On the back of a robot's gripper, two upright shafts rock hooks that pick up divider sheets. Each shaft turns in two plain bushes, and this part holds one bush on the gripper's frame.

- Frame: an upright 40 mm square stainless tube with 4 mm corner radii. Its upper end is welded under a level rail of the same tube, their rear faces flush. Each shaft's lower bush is held on the upright alone, its upper one right at that joint, with the middle of this part's thickness at the height of the joint.
- Shaft axis: parallel to the tube, 26 mm behind its rear face and 30 mm to the side of its centreline.
- Bush: polymer, 23 mm outside, pressed in, 10 mm long under a rim 30 mm across, which needs a flat face.
- Load: about 200 N sideways from an air cylinder; the shaft rocks 15°.
- Washed often.
- Used on the left and the right; 400 a year.

With 200 N to carry, the bush and the weld decide the size, not stress. I take 8 mm stainless plate, 304 like the tube, so the two weld without trouble. It gives the 10 mm bush enough hold.

Round the bore the outline has a 20 mm radius. That leaves 8.5 mm of metal and a flat face wider than the bush's 30 mm rim. From there straight flanks run to a root 36 mm wide, with 3 mm corners. The straight 30 mm between them lies on the rear face of the 40 mm tube, which is flat for 32 mm. The seams that carry run along the root's upper and lower edges; at its two ends the seam only fills the groove over the tube's rounded corners, which keeps wash water out. The root sits 30 mm off the bore's line, as the shaft stands beside the tube.

The upper lug on each shaft straddles the joint of upright and rail. Only the lower 4 mm of its root touches the upright; the upper 4 mm stands behind the rail's rounded corner. So the seam of that joint must be filled and ground flush before the lug goes on. The lug's upper seam then lies on the flat of the rail.

The shape is flat, so turning it over makes the other hand. It is laser-cut, and the 23 mm bore is reamed for the press fit. Tumbling takes off the burrs.

CAD program (build123d, mm):

```python
"""Shaft lug. The origin lies on the bore's axis, in the lug's lower face; the tube's rear face is at x = -26 and its centreline at y = -30."""

import math
from functools import cache
from typing import NamedTuple
from build123d import *

X, Y, Z = Vector(1, 0, 0), Vector(0, 1, 0), Vector(0, 0, 1)
SIDES = (1, -1)  # left, right
STOCK = 4  # on cast faces that are machined
LEAD_IN = 0.6
DOWEL_FLOAT = 0.4  # each way along a lid's slot
DRILL_POINT = 0.3
PITCH = {3: 0.5, 4: 0.7, 5: 0.8, 6: 1, 8: 1.25, 10: 1.5, 12: 1.75, 14: 1, 16: 2, 24: 3, 32: 1.5}


class Holes(NamedTuple):
    """Holes whose mouths lie at spots and look along way. kind: plain, pointed (blind), reamed, reamed blind, tapped (blind) or tapped through. sink: a counterbore's diameter and depth. runout: pitches drilled past a blind thread."""

    name: str
    way: Vector
    spots: list
    d: float
    depth: float
    kind: str = "plain"
    sink: tuple = ()
    runout: float = 2


class Seat(NamedTuple):
    """A stepped bore: (diameter, depth, diameter that is open before machining) for each step. A step of depth 0 faces off the stock that lies over the centre."""

    name: str
    way: Vector
    centre: tuple
    steps: list
    over: float = 0


class Flat(NamedTuple):
    """A face that is milled right across."""

    name: str
    way: Vector
    centre: tuple
    length: float
    width: float
    over: float = STOCK


class Flank(NamedTuple):
    """A face that the side of an end mill makes, from way down to its lower edge, start to end. It looks along facing."""

    name: str
    way: Vector
    start: Vector
    end: Vector
    facing: Vector
    height: float
    bulge: float = 0
    over: float = 14

    def edge(self, gap=0):
        """The lower edge, or the line or arc that lies gap in front of it."""
        if not self.bulge:
            return Edge.make_line(self.start + self.facing * gap, self.end + self.facing * gap)
        crown = (self.start + self.end) / 2 + self.facing * self.bulge
        centre = Edge.make_three_point_arc(self.start, crown, self.end).arc_center
        return Edge.make_three_point_arc(*[point + (point - centre).normalized() * gap for point in (self.start, crown, self.end)])


class DowelSlot(NamedTuple):
    """A lid's blind slot for its second dowel. It points at the first, so that the distance between the two may stray."""

    name: str
    way: Vector
    first: Vector
    second: Vector
    width: float
    depth: float

    def mouth(self, inset=0):
        return Plane(self.second, x_dir=self.second - self.first, z_dir=self.way) * belt([(s * DOWEL_FLOAT, 0, self.width / 2) for s in SIDES], inset)


def on(way, x=0, y=0, z=0, turn=0):
    """A place whose z runs along way."""
    across = Y if abs(way.X) > 1e-6 else X
    return Location(Plane((x, y, z), x_dir=across, z_dir=way)) * Rot(0, 0, turn)


def polar(radius, angle, z=0):
    return Vector(radius * math.cos(math.radians(angle)), radius * math.sin(math.radians(angle)), z)


MOUNT_T = 12
BOX = 40
UPRIGHTS = (-580, -95, 95, 580)
HOOK_SHAFT_AT = (78, 610)
LUG_T = 8
BUSH_D = 23


def belt(rounds, inset=0):
    """The sketch inside a belt: rounds (u, v, radius), anticlockwise, joined by tangents; a negative radius is a hollow."""
    rounds = [(Vector(u, v), r - inset) for u, v, r in rounds]
    ahead = rounds[1:] + rounds[:1]
    leaves = [math.degrees(math.atan2((b - a).Y, (b - a).X) - math.acos((r - s) / (b - a).length)) for (a, r), (b, s) in zip(rounds, ahead)]
    with BuildSketch() as sketch:
        with BuildLine():
            for k, ((a, r), (b, s)) in enumerate(zip(rounds, ahead)):
                sweep_angle = (leaves[k] - leaves[k - 1]) % 360 - 360 * (r < 0)
                ThreePointArc(*[a + polar(r, leaves[k - 1] + sweep_angle * share) for share in (0, 0.5, 1)])
                Line(a + polar(r, leaves[k]), b + polar(s, leaves[k]))
        make_face()
    return sketch.sketch.face()


def broken(profile, edge=LEAD_IN):
    """A turned profile as (radius, z), with its square outside corners chamfered."""
    points = [Vector(d / 2, z) for d, z in profile]
    sense = sum(a.cross(b).Z for a, b in zip(points, points[1:] + points[:1]))
    result = []
    for before, corner, after in zip(points[-1:] + points, points, points[1:] + points[:1]):
        a, b = corner - before, after - corner
        size = min(edge, 0.4 * a.length, 0.4 * b.length)
        if size and corner.X and a.cross(b).Z * sense > 0 and abs(a.dot(b)) < 1e-6:
            result += [corner - a.normalized() * size, corner + b.normalized() * size]
        else:
            result.append(corner)
    return [(p.X, p.Y) for p in result]


def turned(profile, edge=LEAD_IN):
    with BuildPart() as part:
        with BuildSketch(Plane.XZ):
            Polygon(*broken(profile, edge), align=None)
        revolve(axis=Axis.Z)
    return part.part


def stepped(start, outside, inside=((0, None),)):
    """A turned profile from steps (diameter, up to z); the last inside step runs to the end."""
    def run(steps):
        ends = [outside[-1][1] if z is None else z for _, z in steps]
        return [(d, z) for (d, _), z0, z1 in zip(steps, [start] + ends, ends) for z in (z0, z1)]

    return run(outside) + run(inside)[::-1]


def mouths(seat):
    """The edges of a seat that get a lead-in, as (diameter, depth)."""
    tops = [0] + [depth for _, depth, _ in seat.steps]
    wider = [math.inf] + [d for d, _, _ in seat.steps]
    return [(d, top) for (d, depth, _), top, last in zip(seat.steps, tops, wider) if depth > top and last > d + 4]


def cutters(cut):
    """The room that a seat, a flat, a flank, a slot or a set of holes takes."""
    if isinstance(cut, DowelSlot):
        return [Solid.extrude(cut.mouth(), -cut.way * cut.depth)]
    if isinstance(cut, Flank):
        near, far = cut.edge(), cut.edge(cut.over)
        return [Solid.extrude(Face(Wire([near, far, *(Edge.make_line(near @ end, far @ end) for end in (0, 1))])), cut.way * cut.height)]
    if isinstance(cut, Flat):
        return [on(cut.way, *cut.centre) * Solid.make_box(cut.length, cut.width, cut.over + 1, Plane((-cut.length / 2, -cut.width / 2, 0)))]
    if isinstance(cut, Seat):
        top, profile = -cut.over - 1, []
        for d, depth, _ in cut.steps:
            mouth = max(top, 0)
            if (d, mouth) in mouths(cut):
                profile += [(d + 2 * LEAD_IN, -top), (d + 2 * LEAD_IN, -mouth), (d, -mouth - LEAD_IN)]
            else:
                profile.append((d, -top))
            profile.append((d, -depth))
            top = depth
        return [on(cut.way, *cut.centre) * turned(list(dict.fromkeys([(0, cut.over + 1), *profile, (0, -top)])), 0)]
    steps = [(cut.sink[0], -cut.sink[1])] if cut.sink else []
    steps.append((cut.d, -cut.depth))
    if cut.kind == "tapped":
        steps.append((cut.d - PITCH[cut.d], -cut.depth - cut.runout * PITCH[cut.d]))
    profile = stepped(0.5, steps)
    if cut.kind == "pointed":
        profile[-2] = (0, -cut.depth - DRILL_POINT * cut.d)
    hole = turned(profile, 0)
    return [on(cut.way, *spot) * hole for spot in cut.spots]


def machine(*cuts):
    """Cuts seats, flats and holes into the part that is being built."""
    if cuts:
        add([room for cut in cuts for room in cutters(cut)], mode=Mode.SUBTRACT)


LUG_BORE = Holes("bush seat", Z, [(0, 0, LUG_T)], BUSH_D, LUG_T, "reamed")
LUG_ROOT = (MOUNT_T + BOX - HOOK_SHAFT_AT[0], UPRIGHTS[-1] - HOOK_SHAFT_AT[1])


@cache
def make_shaft_lug():
    x, y = LUG_ROOT
    with BuildPart() as part:
        extrude(belt([(0, 0, 20), (x + 3, y + 15, 3), (x + 3, y - 15, 3)]), LUG_T)
        machine(LUG_BORE)
    return part.part


result = make_shaft_lug()
```
